Dust, coolant mist and leaning elbows must be kept off a guide rail that lies on a granite ledge, 1,170 mm long, on a measuring machine's left side. From the stone's side face and the ledge's surface, M5 threads lie 20 mm inward, five at 260 mm pitch, a guide block runs from 30 mm inward, a moving leg's outer face is in line with the side face, and the table top is 155 mm up. A bellows reaches 21 mm outward, between heights of 131 and 150 mm, on a shelf that this part carries and that is screwed to fixed plates at both ends; end caps stand out 27 mm, someone may push the top edge with 100 N, and 150 are needed a year.

Wall, lip and foot form one long channel, which is cheapest as bent sheet: DC01, laser-cut, bent twice and powder-coated black. It is 1,169 mm long.

The foot, 54 mm wide, reaches 28 mm over the ledge and stops 2 mm short of the guide block. Five 5.5 mm holes match the threads.

The wall stands 26 mm outside the stone, within the end caps, and leaves the bellows 2 mm. It is 154 mm high, so its top stays 1 mm below the table. There a 22 mm lip covers the bellows' edge and ends 4 mm from the moving leg.

The thickness is 3 mm, because between its ends the wall is held only at its foot. A push of 100 N, spread over one screw pitch, gives 39 MPa at the bend. In 1.5 mm sheet it would be 158 MPa, and DC01 may yield from 140 MPa on.

CAD program (build123d, mm):

```python
"""Left trough. x runs inward from the wall's outer face, 26 mm outside the stone's side face; y runs along the ledge from its middle, z up from its surface."""

from build123d import *

SHEET = 1.5  # the machine's other covers; this one is LEFT_TROUGH_T thick. The inner bend radius is one thickness
STONE_Y = 585
TABLE = 800
LEDGE = 645
COVER_TOP = TABLE - 1
WAY_L, WAY_SCREW_PITCH, WAY_SCREWS = 2 * STONE_Y - 1, 260, 5
LEFT_WALL, LEFT_LIP, LEFT_SCREW_X, LEFT_TROUGH_T = -466, -444, -420, 3
THREADS = {3: (0.5, 3.4, 6.5), 4: (0.7, 4.5, 8), 5: (0.8, 5.5, 10), 6: (1, 6.6, 11), 8: (1.25, 9, 15), 10: (1.5, 11, 18), 16: (2, 17.5, 26), 20: (2.5, 22, 33)}
FACES = {"+z": (0, 0, 0), "-z": (180, 0, 0), "+x": (0, 90, 0), "-x": (0, -90, 0), "+y": (-90, 0, 0), "-y": (90, 0, 0)}
DOWN = (Align.CENTER, Align.CENTER, Align.MAX)
CUT = Mode.SUBTRACT


def both(size, middle=0):
    return (middle - size, middle + size)


def row(pitch, count, middle=0):
    return [middle + pitch * (k - (count - 1) / 2) for k in range(count)]


def grid(first, second):
    return [(a, b) for a in first for b in second]


def on(face, level, spots):
    """Seats on a flat face, each with its z pointing out of the material; spots give the other two coordinates in the order x, y, z."""
    k = "xyz".index(face[1])
    return [Location((*spot[:k], level, *spot[k:]), FACES[face]) for spot in spots]


def drill(seats, d, depth):
    with Locations(*seats):
        Cylinder(d / 2, depth, align=DOWN, mode=CUT)


def clear(seats, thread, depth, sink=0):
    drill(seats, THREADS[thread][1], depth)
    if sink:
        drill(seats, THREADS[thread][2], sink)


def outline(points):
    """A polygon; a third number rounds that corner."""
    with BuildSketch() as shape:
        Polygon(*(p[:2] for p in points), align=None)
        for x, y, radius in (p for p in points if len(p) == 3):
            fillet(shape.vertices().sort_by_distance((x, y, 0))[0], radius)
    return shape.sketch


def prism(shape, axis, span, mode=Mode.ADD):
    """A sketch in the other two coordinates, in the order x, y, z, drawn along the axis."""
    plane = {"x": Plane.YZ.offset(span[0]), "y": Plane.XZ.offset(-span[0]), "z": Plane.XY.offset(span[0])}[axis]
    extrude(plane * shape, amount=span[1] - span[0], dir=[float(axis == a) for a in "xyz"], mode=mode)


def bent(points, t=SHEET):
    """The section of a bent sheet that lies to the left of the line through the points."""
    ways = [(Vector(*b) - Vector(*a)).normalized() for a, b in zip(points, points[1:])]
    near, far = [], []
    for k, point in enumerate(points):
        a, b = ways[max(k - 1, 0)], ways[min(k, len(ways) - 1)]
        turn, across = a.cross(b).Z, (a + b) * (t / (1 + a.dot(b)))
        radii = [(), ()] if abs(turn) < 1e-6 else [(2 * t,), (t,)] if turn > 0 else [(t,), (2 * t,)]
        near.append((*point, *radii[0]))
        far.append((point[0] - across.Y, point[1] + across.X, *radii[1]))
    return outline(near + far[::-1])


high, screw = COVER_TOP - LEDGE, LEFT_SCREW_X - LEFT_WALL
with BuildPart() as trough:
    prism(bent([(LEFT_LIP - LEFT_WALL, high), (0, high), (0, 0), (screw + 8, 0)], LEFT_TROUGH_T), "y", both(WAY_L / 2))
    clear(on("+z", LEFT_TROUGH_T, grid([screw], row(WAY_SCREW_PITCH, WAY_SCREWS))), 5, LEFT_TROUGH_T)

result = trough.part
```
